Design the washable wiping cover for a turning disc on a window robot. It wipes the glass, and at other moments it must grip the same glass while the robot swings about it.

It goes over a plastic ring. Take the ring's flat sole as zero, with heights away from the glass. The ring is 135 mm across at its widest, 4.8 mm up, and rounds in above that to a neck of 113 mm. Three cloth discs, 112 mm across and 1.5 mm thick together, lie inside the ring's sole.

A second disc turns on an axis 152 mm away, and the covers must not touch. The robot's underside is 18 mm up.

Suction draws air through the cover and presses it on the pane with 29 N. It turns at 70 rpm both ways, with up to 2 N m when blocked. We need 120,000 a year, before spares.

One cloth has to wipe, grip, pass air and survive washing. Knitted microfibre plush does all four, and it stretches over a former of the ring's shape, so the cover needs no seam on its wiping face.

The plush is 4 mm thick. Over the 135 mm ring that makes 143 mm, which leaves 9 mm to the neighbouring cover.

The face is flat over 112 mm and then curves up gently, first on a 30 mm radius and then on 7.2 mm round the edge. Pressed on the pane, the flat spreads a little and seals.

The cover turns in over the ring's shoulder to an opening of 116 mm, close to the 113 mm neck, where an elastic is sewn into the hem. It is 15.9 mm tall, so it stays about 6 mm clear of the robot's underside.

The model, in build123d:

```python
"""Pad. Z points away from the glass, and its zero is the wiping face, 4 mm below the ring's sole."""

from math import acos, degrees, radians, sin
from build123d import *

UNDER = 22
PAD_D = 143
PLUSH = 4
PAD_BELLY = 30
PAD_EDGE = 7.2
PAD_WAIST = 8.7
HEM_R = 58
CUT = Mode.SUBTRACT


def section(*corners):
    """A face through the corners (a, b), or (a, b, radius) where one is rounded."""
    with BuildSketch() as sketch:
        with BuildLine():
            Polyline(*(c[:2] for c in corners), close=True)
        make_face()
        for a, b, radius in (c for c in corners if len(c) == 3):
            fillet(sketch.vertices().sort_by_distance((a, b, 0))[0], radius)
    return sketch.sketch


def turned(*corners, arc=360):
    """A section (radius, height) revolved about Z."""
    with BuildPart() as part:
        with BuildSketch(Plane.XZ):
            add(section(*corners))
        revolve(axis=Axis.Z, revolution_arc=arc)
    return part.part


def cushion(inset):
    """The pad's body of revolution, inset from the pile's tips."""
    edge_r = PAD_D / 2 - PAD_EDGE
    blend = degrees(acos((PAD_BELLY - PAD_WAIST) / (PAD_BELLY - PAD_EDGE)))
    flat = edge_r - (PAD_BELLY - PAD_EDGE) * sin(radians(blend))
    top = PAD_WAIST + PAD_EDGE - inset
    with BuildPart() as body:
        with BuildSketch(Plane.XZ):
            with BuildLine():
                face = Line((0, inset), (flat, inset))
                belly = JernArc(face @ 1, (1, 0), PAD_BELLY - inset, blend)
                edge = JernArc(belly @ 1, belly % 1, PAD_EDGE - inset, 180 - blend)
                Polyline(edge @ 1, (0, top), (0, inset))
            make_face()
        revolve(axis=Axis.Z)
    return body.part


def hem_opening():
    low, roll = PAD_WAIST + PAD_EDGE - PLUSH, PLUSH + 0.2
    return turned((0, PAD_WAIST), (HEM_R + roll + 0.5, PAD_WAIST), (HEM_R + roll + 0.5, low), (HEM_R, low, roll), (HEM_R, UNDER), (0, UNDER))


with BuildPart() as pad:
    add(cushion(0))
    add(cushion(PLUSH), mode=CUT)
    add(hem_opening(), mode=CUT)

result = pad.part
```
